A toy's drive wheel and its last gear need a common shaft, 120,000 a year, that passes up to 0.18 N·m at 95 rpm. Outward from the toy's middle, the gear lies at 21 to 28 mm with a 2.9 mm bore and a recess 4.7 mm wide and 1 mm deep in its outer face, plastic seats of 3.25 mm lie at 18.2 to 20.2, 28.3 to 29.8 and 33.1 to 34.7 mm, a greased bore that narrows to 3.2 mm ends at 63 mm, and the wheel's blind 2.96 mm bore runs from 63.5 to 71.5 mm. The opposite drive's shaft lies on the same line beyond the middle, and the wheels are pressed on last, which must put no force on the gearbox.

The bores call for a 3 mm shaft, and it is strong enough: 16 × 180 / (π × 3³) = 34 MPa in torsion. Cold heading suits it, since wire needs only cutting, one upset, coined ends and knurling, with no turning waste at 120,000 a year. Zinc plating protects it.

The upset is a collar 4.5 mm across and 1 mm thick. It sits in the gear's recess, so the gear is pressed on from the inner end until it stops there. Knurls under gear and wheel carry the torque, which a plain press fit in plastic would not hold for long.

The shaft runs from 0.05 to 71.5 mm. Two of them on one line therefore stand 0.1 mm apart at the middle. When a wheel is pressed on, its shaft meets the opposite one, which serves as the anvil, and the gearbox is spared, as long as the press also backs the opposite shaft at its outer end, or at the wheel on it. Unbacked, that shaft would slide 0.3 mm outward and push its gear against the seat at 28.3 mm. Both ends have 0.3 mm chamfers.

The part in build123d (millimetres):

```python
"""Axle. Knurled under its wheel, and under its gear, which stops on the collar; the knurls are not modelled. The two axles meet end to end, so each is the other's anvil
when a wheel is pressed on, and the gearbox takes none of that force if the other axle is backed at its outer end"""

from build123d import *

LEAD_IN = 0.3
AXLE_D, AXLE_IN, AXLE_OUT, PIN_HEAD_D, PIN_HEAD_T = 3, 0.05, 71.5, 5.5, 1.2
COLLAR_D, COLLAR_T = 4.5, 1  # on the axle, in its gear
FRAME_IN = 48.5
AXLE_GEAR_X = 28
IDLER_PIN = [(0, FRAME_IN), (PIN_HEAD_D / 2 - LEAD_IN, FRAME_IN), (PIN_HEAD_D / 2, FRAME_IN + LEAD_IN), (PIN_HEAD_D / 2, FRAME_IN + PIN_HEAD_T),
             (AXLE_D / 2, FRAME_IN + PIN_HEAD_T),
             (AXLE_D / 2, AXLE_OUT - LEAD_IN), (AXLE_D / 2 - LEAD_IN, AXLE_OUT), (0, AXLE_OUT)]
AXLE = [(0, AXLE_IN), (AXLE_D / 2 - LEAD_IN, AXLE_IN), (AXLE_D / 2, AXLE_IN + LEAD_IN), (AXLE_D / 2, AXLE_GEAR_X - COLLAR_T),
        (COLLAR_D / 2, AXLE_GEAR_X - COLLAR_T), (COLLAR_D / 2, AXLE_GEAR_X), (AXLE_D / 2, AXLE_GEAR_X), *IDLER_PIN[-3:]]

with BuildPart() as axle:
    with BuildSketch(Plane.XZ):
        Polygon(*AXLE, align=None)
    revolve(axis=Axis.Z)

result = axle.part
```
